The battery lid of a floating drone is opened on the beach several times a day. Design the seal that stays on the lid and closes against the hull.

- Lid: a rib 2 mm wide and 2 mm high runs round its underside. Its centre line is an octagon, 118 mm across the axes and 132 mm across the diagonals, with corners of 15 mm radius.
- Hull: a flat seat lies 3 mm below the rib's edge, at the bottom of a groove 5 mm wide and centred on the rib.
- Four screws on the axes pull the lid down, with at most 70 N each for the seal. On the diagonals the lid may stand up to 0.6 mm high when new, and 0.8 mm after lid and hull have crept.
- Sand, salt water, IP67, up to 50 °C.
- 3,000 a year; replaceable by hand.

With the lid standing up to 0.8 mm high between screws, the seal needs long travel at little force. It is transfer-moulded in silicone of 30 Shore A, as a wedge that hangs 4.3 mm below the rib's edge. Only 3 mm is free there, so the screws draw it in by 1.3 mm. At the worst place 0.7 mm of that is left when new, and 0.5 mm after lid and hull have crept.

The wedge narrows to 0.6 mm at its tip. Silicone changes shape but not volume, so it needs somewhere to go: the body is 3.6 mm wide in the 5 mm groove, which leaves 0.7 mm on each side.

A channel above the wedge grips the rib. Its slot is 1.6 mm wide for a 2 mm rib, so the gasket stays on the open lid and still peels off by hand. The lips are 1.8 mm high and end just short of the lid. Parting line and gate lie there, away from the sealing tip.

The part in CadQuery (millimetres):

```python
"""Hatch gasket. A channel that grips the hatch's rib, over a tall wedge; z = 0 is the rib's edge"""

import math
import cadquery as cq

HATCH_RIB = (59, 66, 15)
Z_HATCH = 146
Z_RIB = 144
RIB_W = 2
GASKET_WALL, GASKET_GRIP, GASKET_SHOULDER, GASKET_FLOOR, GASKET_TIP = 0.8, 0.2, 0.6, 4.3, 0.6  # a wedge of 30 Shore A, drawn 1.3 into its seat; hatch and seat give, and leave 0.7 to 1.15 (16 to 27 %) at 65 N a screw, or 0.5 after creep


def cos(angle):
    return math.cos(math.radians(angle))


def stack(*levels):
    """A body through (outline, height) levels, straight from each to the next."""
    wires = [wire.moved(cq.Location((0, 0, z))) for wire, z in levels]
    return cq.Workplane(obj=cq.Solid.makeLoft(wires, True))


def octagon(size, grow=0):
    axis, diagonal, radius = (v + grow for v in size)
    short = diagonal / cos(45) - axis
    points = [
        (axis, -short), (axis, short), (short, axis), (-short, axis),
        (-axis, short), (-axis, -short), (-short, -axis), (short, -axis),
    ]
    wire = cq.Wire.makePolygon([cq.Vector(x, y, 0) for x, y in points], close=True)
    return wire.fillet2D(radius, wire.Vertices())


half, lips = RIB_W / 2, Z_HATCH - Z_RIB - 0.2
outside, inside = (
    stack(*[(octagon(HATCH_RIB, side * grow), z) for grow, z in ((GASKET_TIP / 2, -GASKET_FLOOR), (half + GASKET_WALL, -GASKET_SHOULDER), (half + GASKET_WALL, lips))])
    for side in (1, -1)
)
channel = (
    cq.Workplane("XY")
    .add(octagon(HATCH_RIB, half - GASKET_GRIP))
    .add(octagon(HATCH_RIB, GASKET_GRIP - half))
    .toPending()
    .extrude(lips)
)
gasket = outside.cut(inside).cut(channel)

result = gasket
```
